Needed: a support that carries a cable clamp out to one side of a bracket on a robot's elbow. Datum: the middle of the bracket's bolt pattern, on its flat face.

- Bracket: 80 mm wide, 8 mm thick steel, with four M8 through holes at 24 mm to each side lengthwise and 12 mm crosswise.
- Clamp: its foot is 136 mm long and 40 mm wide, centred 140 mm out lengthwise, on the side away from the bracket. Its M8 screws sit 54 mm to each side of its middle, with nuts on the back.
- The clamp holds a heavy bundle, its middle 36 mm above the foot, that pulls up to 200 N in any direction as the arm moves.
- Surroundings: oil mist and weld spatter.
- One per robot, 1,500 a year.

Bracket face and clamp foot are parallel, so a flat bar does the job with no bend. It is laser-cut from S235, tumbled and painted.

The outline follows the neighbours: from the bracket's far edge at -40 mm to 210 mm, 2 mm past the clamp's foot, and 44 mm wide to carry the 40 mm foot.

Thickness comes from bending at the outer pair of bolts. There, 200 N on a lever of √(116² + 40²) = 123 mm gives 24.5 N m. Two 9 mm holes leave 26 mm of width, so 8 mm sheet offers 26 × 8² / 6 = 277 mm³ and sees 89 MPa. At 5 mm the same load would give about 225 MPa, too close to yield for a load that repeats. Corners are rounded by 8 mm to spare the hoses beside them.

The part in build123d (millimetres):

```python
"""Harness stay."""

from build123d import *

DOWN = (0, 0, -1)
LEFT = (0, 1, 0)
FRONT = (1, 0, 0)


def corners(dx, dy, x=0, y=0):
    return (x + dx, y + dy), (x - dx, y + dy), (x - dx, y - dy), (x + dx, y - dy)


CLEAR = {3: 3.4, 4: 4.5, 5: 5.5, 6: 6.6, 8: 9, 10: 11, 12: 13.5, 16: 17.5, 20: 22}
SADDLE_SCREWS = ((-54, 0), (54, 0))
STAND_W = 140
HARNESS_ARM_W = 80
HARNESS_ARM_T = 8
STAY_W = 44
STAY_SADDLE = 140
STAY_SCREWS = corners(24, 12)


def facing(way, x=0, y=0, z=0):
    """The plane through a point that looks that way; its own x is +X, or +Y if it looks along X."""
    return Plane(origin=(x, y, z), x_dir=LEFT if way[0] else FRONT, z_dir=way)


def outline(points):
    with BuildSketch() as sketch:
        Polygon(*[p[:2] for p in points], align=None)
        for x, y, size in (p for p in points if len(p) == 3):
            corner = sketch.vertices().sort_by_distance((x, y, 0))[0]
            fillet(corner, size) if size > 0 else chamfer(corner, -size)
    face = sketch.face()
    return face if face.normal_at().Z > 0 else -face


def oblong(x0, x1, y0, y1, r=0):
    return outline([(x, y, r) if r else (x, y) for x, y in ((x0, y0), (x1, y0), (x1, y1), (x0, y1))])


def prism(face, plane, start, end, mode=Mode.ADD):
    extrude(plane.offset(start) * face, end - start, dir=plane.z_dir, mode=mode)


def sink(profile, plane, points):
    cutter = Solid.revolve(Plane.XZ * outline(profile), 360, Axis.Z)
    add([plane * Pos(x, y) * cutter for x, y in points], mode=Mode.SUBTRACT)


def holes(plane, points, d, depth, above=0):
    sink([(0, above), (0, -depth), (d / 2, -depth), (d / 2, above)], plane, points)


with BuildPart() as stay:
    prism(oblong(-HARNESS_ARM_W / 2, STAY_SADDLE + STAND_W / 2, -STAY_W / 2, STAY_W / 2, 8), Plane.XY, 0, HARNESS_ARM_T)
    holes(facing(DOWN), STAY_SCREWS, CLEAR[8], HARNESS_ARM_T)
    holes(facing(DOWN, STAY_SADDLE), SADDLE_SCREWS, CLEAR[8], HARNESS_ARM_T)

result = stay.part
```
